This plate hangs a zoom lens below the vertical slide of a measuring machine. Zero is the slide's front face, the lens's centreline and the plate's lower edge.

The slide has M6 threads 309 and 389 mm up, 25 mm to each side. Its face ends 279 mm up. As it rises, the plate passes 5 mm in front of the lower end support of the slide's screw. The lens axis is 57 mm in front. Two clamps hold it, with their backs 45 mm behind the axis and M5 threads 19 and 136 mm up, 17 mm to each side.

In front go a zoom motor's bracket (M3, 63 mm up, 29 and 41 mm right, reaching 47 mm right), a sensor (M3, 55 and 75 mm up, 28 mm left) and a circuit board (M3 on 74 x 54 mm, centred 359 mm up). A cover 107 mm wide inside slips over the lower 274 mm, and leaves the circuit board above it free. It has M4 screws in the sides 39 and 254 mm up, 6 mm in front of the slide's face.

Lens and lights weigh 1.6 kg, and the gantry stops at 9 m/s². 40 a year.

The lens hangs 290 mm below its lowest fixing, so stiffness front to back matters most. A flat plate 12 mm thick would give 14 N x 290³ / 3EI, about 0.1 mm, at every hard stop. I add a flange along each side, 5 mm thick and 40 mm deep. The second moment rises from 15,400 to 275,000 mm⁴, and the movement falls to about 6 µm.

So the part is a channel, milled from 6061-T6 and anodised, 107 mm wide and 404 mm high. Its sides fill the cover and take the cover's screws. Inside there are 97 mm, and the zoom motor's bracket clears the flange by 1.5 mm.

The back and its holes are machined first, then the channel. The clamps' screws go in from behind, below the slide, with sunk heads: an M5 head is 5 mm high, and would rub on the end support as the slide rises. The slide's own screws are sunk from the front.

CAD program (OpenSCAD, mm):

```openscad
// Optics plate.
// A channel: its flanges keep the lens from swinging when the gantry starts and stops. It is drawn on its back: from the brief's zero, X runs to the right, Y up and Z to the front.

$fn = 96;
eps = 0.01;

COVER_T = 1.5;
SLEEVE_W = 110;
SLEEVE_LOW = 1062;
SADDLE_Z = 1415;
OPTICS_T = 12;
OPTICS_TOP = 1470;
OPTICS_FLANGE = [5, 40];
OPTICS_LOW = SLEEVE_LOW + 4;
OPTICS_BOARD_HOLES = [74, 54];
OPTICS_BOARD_Z = 1425;
CLAMP_T = 20;
CLAMP_Z = [1075, 1192];
MODULE = 0.5;
GEAR_TEETH = 104;
PINION_TEETH = 28;
ZOOM_CENTRES = MODULE * (GEAR_TEETH + PINION_TEETH) / 2;
ZOOM_MOTOR_Z = 1152;
FLAG_Z = 1131;
HOME_X = -28;

M4_PITCH = 0.7;
M5_CLEAR = 5.5;
M6_CLEAR = 6.6;
M5_SINK = 10;
M6_SINK = 11;
SEAT_Z = 5.5;  // where the heads of the optics and clamp screws bear

SIDES = [1, -1];

width = SLEEVE_W - 2 * COVER_T;
height = OPTICS_TOP - OPTICS_LOW;
inside = width / 2 - OPTICS_FLANGE[0];
depth = OPTICS_T + OPTICS_FLANGE[1];

// A hole through the plate.
module through(d) {
    translate([0, 0, -eps]) cylinder(d = d, h = OPTICS_T + 2 * eps);
}

// A blind tapped hole, drilled three pitches deeper.
module tapped(size, pitch, thread_depth) {
    translate([0, 0, -eps]) {
        cylinder(d = size, h = thread_depth + eps);
        cylinder(d = size - pitch, h = thread_depth + 3 * pitch + eps);
    }
}

module optics_outline() {
    translate([0, height / 2])
        offset(r = 2) offset(delta = -2)
            square([width, height], center = true);
}

module optics_screws() {
    for (a = SIDES, b = SIDES)
        translate([b * 50 / 2, SADDLE_Z - OPTICS_LOW + a * 80 / 2, 0]) {
            through(M6_CLEAR);
            translate([0, 0, SEAT_Z]) cylinder(d = M6_SINK, h = OPTICS_T);
        }
}

// Their heads are sunk in the back.
module clamp_mount_screws() {
    for (z = CLAMP_Z, s = SIDES)
        translate([s * 17, z + CLAMP_T / 2 - OPTICS_LOW, 0]) {
            through(M5_CLEAR);
            translate([0, 0, -eps]) cylinder(d = M5_SINK, h = SEAT_Z + eps);
        }
}

module zoom_bracket_screws() {
    for (x = [-4, 8])
        translate([ZOOM_CENTRES + x, ZOOM_MOTOR_Z - 23 - OPTICS_LOW, 0]) through(3);
}

module home_screws() {
    for (y = [-10, 10])
        translate([HOME_X, FLAG_Z - OPTICS_LOW + y, 0]) through(3);
}

module board_standoffs() {
    for (a = SIDES, b = SIDES)
        translate([a * OPTICS_BOARD_HOLES[0] / 2,
                   OPTICS_BOARD_Z - OPTICS_LOW + b * OPTICS_BOARD_HOLES[1] / 2, 0])
            through(3);
}

module sleeve_screws() {
    for (s = SIDES, z = [1105, 1320])
        translate([s * width / 2, z - OPTICS_LOW, OPTICS_T / 2])
            rotate([0, -s * 90, 0])
                tapped(4, M4_PITCH, 8);
}

module optics_plate() {
    difference() {
        linear_extrude(depth) optics_outline();
        translate([-inside, -eps, OPTICS_T])
            cube([2 * inside, height + 2 * eps, OPTICS_FLANGE[1] + eps]);
        optics_screws();
        clamp_mount_screws();
        zoom_bracket_screws();
        home_screws();
        board_standoffs();
        sleeve_screws();
    }
}

optics_plate();
```
